Design the worm of a valve actuator. Six turns must swing a 24-tooth bronze wheel with right-hand teeth by 90°, and the wheel must not drive it back. The wheel's axis crosses at 36 mm; measure along the worm from that crossing. Two angular contact bearings, 10 x 26 x 8, take thrust both ways; their inner rings bear on shoulders at −33 and +29. A gear with a 10 mm bore and a 10.1 mm long hub drives the worm from +37 onward, through a 3 mm square key 10 mm long, and must be held axially. At the front end, between +60 and +65, a fitter inserts a 6 mm hexagon key through the cover and may apply 10 N·m. With the valve jammed, the gear brings about 13 N·m and the wheel pushes along the axis with 4.2 kN. Everything runs in grease, at 12.5 rpm. The yearly number is 3,000.

Six turns for a quarter turn means a single start. With module 2 the wheel's pitch radius is 24.1, which leaves 11.9 for the worm and a lead angle of 4.81°. Greased steel on bronze normally holds at that angle, since it needs friction of only about 0.08.

The sliding flanks want a hard skin on a tough core: 16MnCr5, turned and threaded from bar, carburised, then ground on the seats. Grinding runs between centres: in front the socket's 60° mouth serves, but a plain rear end would leave the worm nothing to run on. So the rear end has a 60° centre hole, Ø2 and 4.5 deep, with a Ø4.25 mouth.

The thread is 26 mm long, about four pitches. Necks of Ø13.5 on both sides form 1.75 mm shoulders for the bearings. In a jam a bearing reaction of roughly 1.5 kN acts 24 mm from the thread's end: 36 N·m, or about 150 MPa in the neck. The thrust adds 29 MPa there, which makes about 180 MPa.

In front, a Ø9.98 seat has a keyway 1.8 deep and a circlip groove just past the gear's hub. The shaft ends at +63.5 with a 6.08 hexagon socket, 8 deep. A pilot hole 11 deep leaves room for the broach's chips.

The part in build123d (millimetres):

```python
"""Worm."""

import math
from build123d import *

END = Plane.YZ
TOP = Plane.XY
BOTTOM = Plane((0, 0, 0), x_dir=(1, 0, 0), z_dir=(0, 0, -1))

CUT = Mode.SUBTRACT
LEAD_IN = 1.4


def mirrored(half):
    return [(u, -v, *rest) for u, v, *rest in half] + half[::-1]


WORM_X = 36
GEAR_BORE = 10
DRIVE_GEAR_L = 10.1
WORM_MODULE = 2
WHEEL_Z = 24
LEAD_ANGLE = 4.81
LEAD = math.pi * WORM_MODULE / math.cos(math.radians(LEAD_ANGLE))
WHEEL_R = WHEEL_Z * LEAD / math.tau
WORM_R = WORM_X - WHEEL_R
WORM_TIP, WORM_ROOT = WORM_R + WORM_MODULE, WORM_R - 1.25 * WORM_MODULE
WORM_HALF, WORM_NECK_D, WORM_SHOULDERS, WORM_ENDS = 13, 13.5, (-33, 29), (-41, 63.5)
BEARING_BORE = 10
BEARING_W = 8
DRIVE_GEAR_AT = WORM_SHOULDERS[1] + BEARING_W
WORM_CLIP = (9.6, DRIVE_GEAR_AT + DRIVE_GEAR_L, 1.1)  # DIN 471: floor diameter, height of the lower flank, width
HEX_SOCKET, HEX_DEPTH = 6.08, 8  # ISO 4762 socket for the 6 mm hand key
HEX_PILOT = (WORM_ENDS[1], 6.2, 11)  # the face's height, diameter, depth
CENTRE_D, CENTRE_MOUTH = 2, 4.25
REAR_CENTRE = (-WORM_ENDS[0], CENTRE_D, 4.5)  # the seats are ground between this and the socket's mouth
# DIN 6885: width, length of the seat, depth of the keyway, place of the middle
GEAR_KEY = (3, 13, 1.8, DRIVE_GEAR_AT + DRIVE_GEAR_L / 2)  # the key has square ends, so that it bears along the whole hub


def turned(profile, mode=Mode.ADD):
    with BuildSketch(Plane.XZ) as section:
        Polygon(*profile, align=None)
    revolve(section.sketch, Axis.Z, mode=mode)


def shaft_profile(start, *steps):
    """The outline of steps (diameter, end); each outer corner has a 0.5 chamfer."""
    radii, points = [0, *[d / 2 for d, _ in steps], 0], []
    for k, (d, end) in enumerate(steps):
        r = d / 2
        points += [(r - 0.5, start), (r, start + 0.5)] if r > radii[k] + 0.5 else [(r, start)]
        points += [(r, end - 0.5), (r - 0.5, end)] if r > radii[k + 2] + 0.5 else [(r, end)]
        start = end
    return points


def shaft(profile):
    turned([(0, profile[0][1]), *profile, (0, profile[-1][1])])


def chamfered_bore(side, bore, wider=LEAD_IN):
    top, d, depth = bore
    with Locations(side.offset(top)):
        CounterSinkHole(d / 2, (d + wider) / 2, depth, 60)


def groove(diameters, start, length, side=TOP):
    with BuildSketch(side.offset(start)) as ring:
        Circle(diameters[1] / 2)
        Circle(diameters[0] / 2, mode=CUT)
    extrude(ring.sketch, length, mode=CUT)


def shaft_grooves(*grooves):
    for d, at, w in grooves:
        groove((d, 2 * d), at, w)


def key_seat(key, shaft_d):
    w, seat, sunk, at = key
    with BuildSketch(END.offset(shaft_d / 2 - sunk)) as slot, Locations((0, at)):
        SlotOverall(seat, w, rotation=90)
    extrude(slot.sketch, w, mode=CUT)


WORM_STEPS = [(BEARING_BORE + 0.01, WORM_SHOULDERS[0]), (WORM_NECK_D, -WORM_HALF), (2 * WORM_TIP, WORM_HALF), (WORM_NECK_D, WORM_SHOULDERS[1]),
              (BEARING_BORE + 0.01, DRIVE_GEAR_AT), (GEAR_BORE - 0.02, WORM_ENDS[1])]


def worm_gap(radius):
    """Half the width of the worm's groove."""
    return LEAD / 4 + (radius - WORM_R) * math.tan(math.radians(20))


def hexagon(across, start, length, mode=Mode.ADD):
    with BuildSketch(TOP.offset(start)) as section:
        RegularPolygon(across / 2, 6, major_radius=False)
    extrude(section.sketch, length, mode=mode)


with BuildPart() as one_turn:
    with BuildLine():
        Helix(LEAD, LEAD, WORM_R)
    with BuildSketch(Plane.XZ):
        Polygon(*mirrored([(r, worm_gap(r)) for r in (WORM_ROOT, WORM_TIP + 0.3)]), align=None)
    sweep(is_frenet=True)
with BuildPart() as worm:
    shaft(shaft_profile(WORM_ENDS[0], *WORM_STEPS))
    for k in range(-3, 3):
        add(one_turn.part.moved(Pos(0, 0, k * LEAD)), mode=CUT)
    key_seat(GEAR_KEY, GEAR_BORE)
    shaft_grooves(WORM_CLIP)
    chamfered_bore(TOP, HEX_PILOT)
    chamfered_bore(BOTTOM, REAR_CENTRE, CENTRE_MOUTH - CENTRE_D)
    hexagon(HEX_SOCKET, WORM_ENDS[1], -HEX_DEPTH, CUT)

result = worm.part
```
